The rod locks a folding slide into one stiff bar and must free it without tools. Positions are from the joint between the two lengths, along the rod.

The front length has an M2.5 thread, 8 mm deep. The rear length starts with a land 4 mm thick with a 2.7 mm hole, followed by a channel 4.4 mm wide. At 63 mm a stop plate 1.21 mm thick closes the channel, with a 3.4 mm hole. Beyond it a knob with a 2.95 mm hole, 3.8 mm deep, is pressed on, and must sit 0.4 mm clear of the plate.

A spring with a 3.5 mm bore stands on the land, 5 mm long when locked. Once unscrewed, the rod must stay in the rail with its tip drawn inside. The knob is turned with 0.12 N·m, and a knock can pull with 620 N. Outdoor use; 3,000 a year.

The rod is turned from 303 stainless steel, which cuts freely and needs no coating outdoors. It is 72.9 mm long and stepped, each step doing one job.

- The M2.5 end engages 4.5 mm. At 620 N its 3.39 mm² carries 183 MPa.
- A 3.3 mm shoulder bears on the land and draws the joint shut. That diameter passes through the spring.
- The 4 mm body starts 5 mm behind the land and backs the spring.
- The body ends 5.4 mm short of the stop plate. After ten turns the thread is free, and the spring moves the rod on until this shoulder meets the plate. The tip then lies 0.9 mm inside the rail.
- The 3 mm shank passes the plate and is a press fit in the knob.

Both ends have a 0.35 mm chamfer as a lead-in.

The part in CadQuery (millimetres):

```python
"""Lock rod. Z = 0 is its threaded tip, 4.5 mm ahead of the joint; Z runs toward the knob."""

import cadquery as cq

SPAN = 86
M25 = 2.5
SEAT_H = 4.5
NOSE_END = 26
RAIL_END = 7.4
KNUCKLE_GAP = 0.1
LAND = 4
TRACK_L = NOSE_END + SEAT_H - KNUCKLE_GAP
JOINT = SPAN - TRACK_L
RAIL_L = JOINT + RAIL_END
STRAP_T = 1.21
KNOB_GAP = 0.4
KNOB_HOLE = (2.95, 3.8)
ROD_D = 4
STEP_D = 3.3
SHANK_D = 3
ENGAGED = 4.5
LOCK_TRAVEL = 5.4
ROD_CHAMFER = 0.35
RETURN_L = 5
ROD_L = ENGAGED + RAIL_L + STRAP_T + KNOB_GAP + KNOB_HOLE[1]
SHOULDERS = ENGAGED + LAND, ENGAGED + LAND + RETURN_L, ENGAGED + RAIL_L - LOCK_TRAVEL


rod = (
    cq.Workplane("XY")
    .circle(M25 / 2)
    .extrude(SHOULDERS[0])
    .faces(">Z")
    .workplane()
    .circle(STEP_D / 2)
    .extrude(SHOULDERS[1] - SHOULDERS[0])
    .faces(">Z")
    .workplane()
    .circle(ROD_D / 2)
    .extrude(SHOULDERS[2] - SHOULDERS[1])
    .faces(">Z")
    .workplane()
    .circle(SHANK_D / 2)
    .extrude(ROD_L - SHOULDERS[2])
    .faces("<Z or >Z")
    .edges()
    .chamfer(ROD_CHAMFER)
)

result = rod
```
